- Link in a two-axis camera gimbal: it carries the pitch motor from the end of the roll arm.
- Datum: pitch axis, on the face the motor sits against; −x points back to the roll arm, z away from the motor.
- Motor: 31 mm across, four M2.5 threads on a 9 mm radius at 45°. Leads leave its 4 mm hollow shaft and run back to the roll arm.
- Roll arm: flat face at x −34, two M2.5 screws at y ±4.2, z 6.
- Stop pin: 2.5 mm across, at (−17.9, −4.8), standing out past the motor.
- Carries about 0.15 kg; the pin takes 0.06 N·m about the axis.
- The part lies some 40 mm to one side of the roll axis, where surplus mass unbalances a 0.04 N·m motor.
- Outdoors, spray. 100 yearly.

Mass matters more than strength here. In acetal the arm weighs about 14 g, against 26 g in aluminium. At 40 mm from the roll axis the difference would be some 500 g·mm of unbalance.

Acetal is less stiff, so the arm is 10 mm thick: a 32 mm disc for the motor with a bar 15 mm wide. The thickness also leaves room for the two end screws beside the cable duct, and gives the pin a 6.5 mm deep hole. That hole is 2.45 mm, so the pin is a press fit. At 18.5 mm radius it meets 0.06 / 0.0185 = 3.2 N.

The motor screws are sunk 5.5 mm, which leaves 4.5 mm under their heads. A duct 4 mm wide and 3.5 mm deep takes the leads along the motor-side face, out of sight and out of harm's way. Everything is milled from flat stock.

The model, in build123d:

```python
"""Pitch arm."""

import math
from build123d import *

NOSE_Y = -130
RECESS_D = 6
M25_CLEAR = 2.7
M25_CBORE = 5
PITCH_Y = -180
PITCH_X = -35
GM_L = 15
GM_HOLE_R = 9
DAMPER_T = 1.5
ROLL_Y = NOSE_Y + RECESS_D - DAMPER_T
DISC_D, BAR_H, ROLL_ARM_T, PITCH_ARM_T, ARM_BLEND, REBATE = 32, 15, 6, 10, 3.5, 0.5
ROLL_ARM_L = PITCH_ARM_T - PITCH_X
PITCH_ARM_L = ROLL_Y - GM_L - ROLL_ARM_T + REBATE - PITCH_Y
STOP_R = 18.5
PITCH_PIN_ANGLE = 75
PITCH_PIN_IN = 6.5
PITCH_PIN_HOLE = 2.45
CORNER_SCREW_IN, CORNER_SCREW_Z, CORNER_TAP_L = 4, 4.2, 8  # from behind
DUCT_W = 4
DUCT_D = 3.5
PITCH_SINK = 5.5
UP = (Align.CENTER, Align.CENTER, Align.MIN)
CUT = Mode.SUBTRACT


def polar(r, angle, side=0):
    """The point r along the line at that angle from -y toward +x, and side to its left."""
    s, c = math.sin(math.radians(angle)), math.cos(math.radians(angle))
    return r * s + side * c, -r * c + side * s


SQUARE = [polar(GM_HOLE_R, a) for a in (45, 135, 225, 315)]
CORNER_SCREWS = [(CORNER_SCREW_IN - ROLL_ARM_L, s * CORNER_SCREW_Z) for s in (1, -1)]
PITCH_PIN = polar(STOP_R, -PITCH_PIN_ANGLE)


def lever_outline(length):
    """A disc with a bar toward -x."""
    with BuildSketch() as lever:
        Circle(DISC_D / 2)
        Rectangle(length, BAR_H, align=(Align.MAX, Align.CENTER))
        fillet([v for v in lever.vertices() if -DISC_D / 2 < v.X < 0], ARM_BLEND)
    return lever.sketch


def duct(points):
    with BuildSketch() as slots:
        for a, b in zip(points, points[1:]):
            SlotCenterPoint(((a[0] + b[0]) / 2, (a[1] + b[1]) / 2), b, DUCT_W)
    return slots.sketch


with BuildPart() as arm:  # acetal: it lies furthest from the roll axis, and its weight loads the roll motor
    extrude(lever_outline(PITCH_ARM_L), PITCH_ARM_T)
    extrude(duct([(0, 0), (-PITCH_ARM_L, 0)]), DUCT_D, dir=(0, 0, 1), mode=CUT)
    with Locations(*[(x, y, PITCH_ARM_T) for x, y in SQUARE]):
        CounterBoreHole(M25_CLEAR / 2, M25_CBORE / 2, PITCH_SINK)
    with Locations(PITCH_PIN):
        Cylinder(PITCH_PIN_HOLE / 2, PITCH_PIN_IN, align=UP, mode=CUT)
    with BuildSketch(Plane.YZ.offset(-PITCH_ARM_L)):
        with Locations(*[(y, PITCH_ARM_T - CORNER_SCREW_IN) for _, y in CORNER_SCREWS]):
            Circle(2.5 / 2)
    extrude(amount=CORNER_TAP_L, mode=CUT)

result = arm.part
```
